In a robot joint the motor shaft runs in a ball bearing, 25 x 37 x 7 mm, whose outer ring must not leave its seat. The gear pushes the shaft along its axis with an estimated 220 N, either way; your piece takes the push toward the motor.

Take the outer ring's motor-side face as datum. The aluminium plate round it lies 0.1 mm lower, is 76 mm across, and has three M3 threads on a 46 mm circle. The inner ring is 28.8 mm across at its shoulder and turns. On the motor side the stator, with a 51 mm bore, begins 4.5 mm from the datum; a magnet rotor 50 mm across begins at 6.5 mm. Screw heads must fit in that room too.

The space is closed and slightly greasy, and loose flakes would harm the motor. Two joints per arm use it: 20 a year.

A flat ring is enough, laser-cut from 1.5 mm stainless 304. The steel needs no coating that could flake off, and it is hardly magnetic, which matters 5 mm from a spinning magnet.

The 34 mm bore laps the outer ring by 1.5 mm and stays 2.6 mm clear of the turning inner ring. As the outer ring stands 0.1 mm proud of its plate, the screws pull the retainer down on the bearing first and squeeze it.

Three 3.4 mm holes lie on the 46 mm circle, and each screw carries 220 / 3 = 73 N. The outside is 55 mm, which leaves 2.8 mm of metal beyond the holes. With low button heads of 1.65 mm the stack is 3.15 mm high, so 1.35 mm remains to the stator.

CAD program (build123d, mm):

```python
"""Bearing retainer 25."""

import math
from functools import cache
from build123d import *

class Sizes:
    """A set of named sizes."""

    def __init__(self, **sizes):
        self.__dict__.update(sizes)


CLEAR = {2.5: 2.9, 3: 3.4, 4: 4.5, 5: 5.5, 6: 6.6, 8: 9, 10: 11}
JOINT_GAP = 1
TUBE_FLOAT = 0.5
RETAINER_T = 1.5
RETAINER_LAP = 1.5
RING_Z, HEAD_GAP, READ_HEAD = -8, 0.5, (5.5, 7, 2.5)  # the encoder rings' face, from the brake's end


class Drive(Sizes):
    """A joint module along Z: 0 is the end face of the link that houses it, and the output is toward +Z.
    kin is the size whose bearings, seals, brake, encoders and board it shares, and whose sizes it has unless others are given."""

    def __init__(self, kin=None, **sizes):
        super().__init__(**{**(vars(kin) if kin else {}), **sizes})
        self.kin = kin or self
        self.bore, self.outside, self.width, self.race = self.bearing
        self.seat = self.bore - 1
        self.gear_z = -self.gap - self.gear_l
        self.plate_z = self.gear_z - self.sensor_t
        self.lip_z = self.plate_z - self.plate_t
        self.ledge_z = self.lip_z - self.lip_t
        self.front_z = self.plate_z - 1 - self.width
        self.stator_z = self.front_z - RETAINER_T - 3 - self.stator_l
        self.rear_z = self.stator_z - 3
        self.back_z = self.rear_z - self.back_t
        self.brake_z = self.back_z - self.brake_l
        self.end_z = self.brake_z - 1 + TUBE_FLOAT
        self.ring_z = self.brake_z + RING_Z
        self.board_z = self.ring_z - HEAD_GAP - READ_HEAD[2]
        self.post_l = round(self.back_z - 3 - self.board_z)
        self.leg, flange_rim, link_rim = self.clamp
        self.face_z = JOINT_GAP + self.leg + flange_rim  # where a roll joint's flange and link meet
        self.rim_z = self.face_z + link_rim
        self.band = self.rim_z + self.leg + 1 - JOINT_GAP


LARGE = Drive(size=25, watts=400, amps=10, fuse=15, gear_d=110, gear_l=30, gap=5, ring_d=86, cup_d=63, spigot_d=58, hub_pcd=40, hub_l=10, mount_pcd=102, mounts=6, mount=4, mount_l=55, case_l=45,
              out_pcd=77, out=5, out_l=16, dowel_l=16, flange_d=92, flange_t=14, roll_l=20, neck_bore=62, clamp=(5.5, 4, 9), clamp_d=131, sensor_t=6, plate_t=4, lip_t=6.5,
              pilot_d=92, motor_d=83, stator_d=76, stator_l=28, rotor_d=50, code=6805, bearing=(25, 37, 7, 28.8), shaft_bore=19, nose_seal=(22, 28, 4), hub_seal=(25, 32, 4),
              tube_d=17, tube_bearing=(6703, 23), back_t=10, brake_d=58, brake_l=14, brake_nm=2, brake_w=10, wave_t=0.6, post_pcd=70, lead_r=33, lead_d=2, lead_hole=6,
              board_d=82, opening=96, rated=87, peak=150, speed=120, grams=(780, 330, 70, 110, 150, 520, 170, 260, 40))


def polar(r, angle, z=0):
    return (r * math.cos(math.radians(angle)), r * math.sin(math.radians(angle)), z)


def circle_of(pcd, count, first, z=0):
    return [polar(pcd / 2, first + 360 * k / count, z) for k in range(count)]


def retainer_points(j, z):
    return circle_of(j.outside + 9, 3, 0, z)


@cache
def make_retainer(j):
    """Clamps the front bearing's outer ring in its plate. With a snap ring ahead of the inner ring, that bearing takes the gear's thrust both ways.
    Its motor-side face is z = 0; the face at z = RETAINER_T lies on the outer ring."""
    with BuildPart() as retainer:
        with BuildSketch():
            Circle(j.outside / 2 + 9)
            Circle(j.outside / 2 - RETAINER_LAP, mode=Mode.SUBTRACT)
            with Locations(*retainer_points(j, 0)):
                Circle(CLEAR[3] / 2, mode=Mode.SUBTRACT)
        extrude(amount=RETAINER_T)
    return retainer.part


result = make_retainer(LARGE)
```
